We need a seal for a battery compartment in the side of a robot's cast-iron base. The opening is 84 × 78 mm with 4 mm corner radii. Round it runs a machined rebate 5 mm wide and 1.4 mm deep, so its outer edge is 94 × 88 mm with 9 mm corners. A flat steel cover, 2 mm thick, is drawn down onto the casting by four M4 screws on 104 × 72 mm, metal to metal.

The seal keeps grinding dust and dripping water off the encoder battery. The cover comes off whenever the battery is changed, often in an awkward corner of the cell, and the seal must stay in place then. Yearly need: 1,500.

The cover is thin and has only four screws, so the seal must close under little force. Closed-cell EPDM foam does that and doesn't soak up water.

The sheet is 2 mm thick. In the 1.4 mm rebate it is squeezed by 0.6 mm, or 30%, and the metal faces then meet, so the screws can't crush it further. The frame fills the rebate: 5 mm wide, 84 × 78 mm inside.

It is die-cut in one piece, which leaves no joint at the corners to leak. The sheet is self-adhesive, and the gasket is stuck to the rebate so that it stays on the base when the cover comes off.

The part in CadQuery (millimetres):

```python
"""Battery gasket."""

import cadquery as cq

GASKET_WIDE = 5
GASKET_THICK = 2
BATTERY_WINDOW = (84, 78, 4)  # length, width, corner radius


length, width, radius = BATTERY_WINDOW

window = (
    cq.Workplane("XY")
    .rect(length, width)
    .extrude(GASKET_THICK)
    .edges("|Z")
    .fillet(radius)
)

frame = (
    cq.Workplane("XY")
    .rect(length + 2 * GASKET_WIDE, width + 2 * GASKET_WIDE)
    .extrude(GASKET_THICK)
    .edges("|Z")
    .fillet(radius + GASKET_WIDE)
    .cut(window)
)

result = frame
```
